This is the hinge pin of a walking trainer's knee. It must come out for service with ordinary keys.

Measure from the outer face of the outer cheek, inward. There are two cheeks, each 6 mm thick with a 16 mm hole, at 0 to 6 and 54 to 60 mm. Between them turns the thigh's hub, on two plain bushes of 16 mm bore, centred at 15.2 and 44.8 mm. A cap 24 mm across closes the outer end, held by an M8 screw that reaches 11 mm past zero.

With the whole patient on one foot, the inner bush presses the pin with about 9.5 kN, and the outer one with 4.2 kN the other way. The knee bends 45° and back at each stride. The patient's leg is on the inner side: nothing may stand out there by more than 7 mm. 400 a year.

Bending decides the steel. The inner cheek answers the bush with about 6.4 kN at a lever of 12 mm: 78 N m, or 196 MPa in a 16 mm pin. Mild steel would be close to yielding at every heavy step, so I take 42CrMo4.

The shank is 15.96 mm across, a running fit in the bushes, and 60 mm long, so it ends flush with the outer cheek. On the patient's side it has a head, 24 mm across and 6 mm high. That keeps it from pulling through and stays inside the 7 mm. The shank is loose in the cheeks, so with a plain round head the pin could turn with the cap's screw, and no key could hold it while the screw is tightened or undone. That would miss the need for service with ordinary keys, so the head has two flats, 19 mm across and over its full height, for a spanner.

At the outer end is a blind M8 thread, 14 mm deep, for the cap's screw. It lies at the lightly loaded end, and the pin is solid where it bends most. Take out the screw and cap, and the pin pushes out inward. It is turned from bar, its flats are milled, and it is blackened, which adds hardly any thickness to the fit.

The part in FreeCAD (millimetres):

```python
"""Knee pivot."""

from math import radians, tan
import FreeCAD as App
import Part
from FreeCAD import Vector

BREAK = 0.5  # lead-in chamfer of turned pieces
TAP_DRILL = {4: 3.3, 5: 4.2, 6: 5, 8: 6.8, 10: 8.5, 12: 10.2}
PITCH = {3: 0.5, 4: 0.7, 5: 0.8, 6: 1, 8: 1.25, 10: 1.5, 12: 1.75}
KNEE_BUSH = (16, 18, 17, 24)
CHEEK_OFF = 24
CHEEK_T = 6
KNEE_PIVOT = [(KNEE_BUSH[0] - 0.04, 2 * (CHEEK_OFF + CHEEK_T)), (24, 6)]
PIVOT_THREAD = (8, 14)
HEAD_FLATS = 19  # across, for the spanner that holds the pin while the cap's screw is turned


def stack(pieces):
    """Joins coaxial pieces that stand on one another."""
    return pieces[0].multiFuse(pieces[1:]).removeSplitter()


def drilled_depth(thread, deep):
    return deep + 4 * PITCH[thread]


def blind_thread(thread, deep):
    """The cutter of a tapped blind hole, from z = 0 up."""
    r, bottom = TAP_DRILL[thread] / 2, drilled_depth(thread, deep)
    return stack([
        Part.makeCone(thread / 2 + BREAK, thread / 2, BREAK),
        Part.makeCylinder(thread / 2, deep - BREAK, Vector(0, 0, BREAK)),
        Part.makeCylinder(r, bottom - deep, Vector(0, 0, deep)),
        Part.makeCone(r, 0, r / tan(radians(59)), Vector(0, 0, bottom)),
    ])


(shank_d, shank_l), (head_d, head_h) = KNEE_PIVOT
shank_r, head_r = shank_d / 2, head_d / 2
end = shank_l + head_h

pivot = stack([
    Part.makeCone(shank_r - BREAK, shank_r, BREAK),
    Part.makeCylinder(shank_r, shank_l - BREAK, Vector(0, 0, BREAK)),
    Part.makeCone(head_r - BREAK, head_r, BREAK, Vector(0, 0, shank_l)),
    Part.makeCylinder(head_r, head_h - 2 * BREAK, Vector(0, 0, shank_l + BREAK)),
    Part.makeCone(head_r, head_r - BREAK, BREAK, Vector(0, 0, end - BREAK)),
])
pivot = pivot.cut(blind_thread(*PIVOT_THREAD))

for x in (-HEAD_FLATS / 2 - head_d, HEAD_FLATS / 2):
    corner = Vector(x, -head_d, shank_l - head_h / 2)
    pivot = pivot.cut(Part.makeBox(head_d, 2 * head_d, 2 * head_h, corner))

result = pivot
Part.show(result)
```
